Where the upright of our cane meets its base plate there is a 3 mm fillet weld all round, and it looks rough. Please design something to hide it.

The upright is a steel tube, 18.14 mm over its coat, standing square on the flat plate. The plate reaches at least 27 mm from the axis on every side. The cover has to go on from the upright's top, about 450 mm up, after coating, and then stay down by itself.

Above it moves a hand-turned collar. Its lower face is a ring from 18.8 to 22 mm diameter, which stands 25 mm above the plate at the lowest setting. When loosened, the collar can drop and must land on the cover without harm, so stay below 20 mm. With the height button pressed in, the whole handle comes down with the collar, and the user may then lean on it with up to 612 N. There is no other load. Rain and cleaning agents will reach it. 100,000 a year.

Little strength is needed here. The 612 N from the handle puts 6 MPa on the 99 mm² under the collar's ring, and 4 MPa on the 160 mm² at the top of the wall. Polypropylene yields at about 30 MPa, so this is a small polypropylene moulding that takes knocks and cleaning agents.

It is a cone, 29 mm across at the plate, 24.5 mm at the top and 11.5 mm high. The top face is wide enough for the collar's 22 mm ring to land flat, and 13.5 mm stay free beneath the collar at the lowest setting.

Only a short seat at the top of the bore touches the upright. It is 17.91 mm, so it is 0.23 mm tight on the coated tube: enough to stay put, and short enough to push down the whole length by hand. A 0.5 mm lead-in starts it over the tube's end.

Below the seat the cover is hollow, and the rim's inner edge has a chamfer 1 mm wide and 2 mm high. Without it the hollow would be 24.6 mm wide at the plate, where a weld of exactly 3 mm reaches 24.1 mm. That would leave only 0.2 mm a side, and welds often run larger: one of 4 mm would hold the rim 0.8 mm off the plate. The chamfer widens the hollow to 26.6 mm there. It clears a 4 mm weld by 0.2 mm at the plate and by 0.5 mm a millimetre higher, where a weld bulges. The rim left is 1.2 mm wide, and the 612 N puts 6 MPa on its 105 mm². The 2.2 mm wall follows the outer cone, and that slope lets the core draw out.

The model, in CadQuery:

```python
"""Weld cover."""

import cadquery as cq

STEM_D = 18
COVER_D, COVER_TOP_D, COVER_H, COVER_EDGE = 29, 24.5, 11.5, 0.5
COVER_SEAT, COVER_WALL, COVER_LEAD = 2.4, 2.2, 0.5  # hollow below its seat for a fillet weld of 3; lead-in of the seat
CHAMFER_W, CHAMFER_H = 1, 2  # inside the rim, clears a weld of up to 4
PRESS = 0.09

seat, roof, slope = (STEM_D - PRESS) / 2, COVER_H - COVER_SEAT, (COVER_D - COVER_TOP_D) / 2 / COVER_H
cover = (
    cq.Workplane("XZ")
    .polyline([
        (COVER_D / 2 - COVER_WALL + CHAMFER_W, 0), (COVER_D / 2, 0), (COVER_TOP_D / 2, COVER_H), (seat, COVER_H),
        (seat, roof + COVER_LEAD), (seat + COVER_LEAD, roof), (COVER_D / 2 - COVER_WALL - slope * roof, roof),
        (COVER_D / 2 - COVER_WALL - slope * CHAMFER_H, CHAMFER_H),
    ])
    .close()
    .revolve(360, (0, 0), (0, 1))
    .edges(cq.selectors.RadiusNthSelector(2))  # outer corner of the hollow's roof
    .fillet(COVER_WALL / 4)
    .faces(">Z")
    .edges()
    .fillet(COVER_EDGE)
)

result = cover
```
